- Closes the far end of a vacuum pump's housing. It comes off to set a bearing inside, and must then lift away without prying.
- Datum: floor of the round recess in the housing's end.
- Recess: 120 mm across, 6 mm deep to the end face; nothing may stand proud of that face.
- Bore inside the recess: 94 mm for 11 mm below the floor, wider beyond.
- Around the bore the housing has a step 99.2 mm across and 1.5 mm deep, for an O-ring 93.5 × 2 mm.
- Three M4 threads in the floor, equally spaced on a 108 mm circle, for socket head screws with 4 mm high heads.
- Atmosphere outside, 1e-7 mbar inside; bake-out to 80 °C.
- 600 a year.

The cover must seal yet lift off freely, so it seals on a flat face and not round its rim. The O-ring is squeezed from 2 to 1.5 mm, 25%, as the flange meets the recess floor.

Atmosphere presses it on with 0.101 N/mm² × π/4 × 99.2² = 780 N, which the floor carries, so three M4 screws are enough.

It is turned from 6061-T6, bare for the vacuum. The flange is 119.2 mm across and 6 mm thick, flush with the housing. Counterbores 4 mm deep sink the screw heads and leave 2 mm of metal under them. A spigot 93.7 mm across and 10 mm long centres the cover with 0.15 mm of play all round, and carries the O-ring while the cover is being fitted. Its 1 mm chamfer finds the bore.

The cover lies flush, with a gap of only 0.4 mm round its rim, so with a plain face it would have nothing to pull on and would have to be pried out. It therefore has a blind M4 thread 8 mm deep in the middle of its outer face. The metal there is 16 mm thick, and the thread's core hole, 11 mm deep, leaves 5 mm toward the vacuum. One of the cover's own screws, turned part of the way in, serves as a handle.

CAD program (CadQuery, mm):

```python
"""End cover."""

import cadquery as cq

END_BORE = 94
COVER_D = 120
COVER_T = 6
M4_D, M4_CLEAR, M4_SINK = 4, 4.5, 8
M4_CORE, PULL_DEEP = 3.3, 11  # core hole of the blind M4 thread, 8 deep, that the cover is pulled by

COVER_SPIGOT, COVER_SPIGOT_D = 10, END_BORE - 0.3

spigot = (
    cq.Workplane("XY")
    .circle(COVER_SPIGOT_D / 2)
    .extrude(-COVER_SPIGOT)
    .faces("<Z").edges().chamfer(1)
)

cover = (
    cq.Workplane("XY")
    .circle((COVER_D - 0.8) / 2)
    .extrude(COVER_T)
    .faces("<Z").edges().chamfer(0.5)
    .faces(">Z").edges().chamfer(0.3)
    .union(spigot)
    .faces(">Z").workplane(origin=(0, 0, COVER_T))
    .polarArray(54, 0, 360, 3)
    .cboreHole(M4_CLEAR, M4_SINK, M4_D)
    .faces(">Z").workplane(origin=(0, 0, COVER_T))
    .hole(M4_CORE, PULL_DEEP)
)

result = cover
```
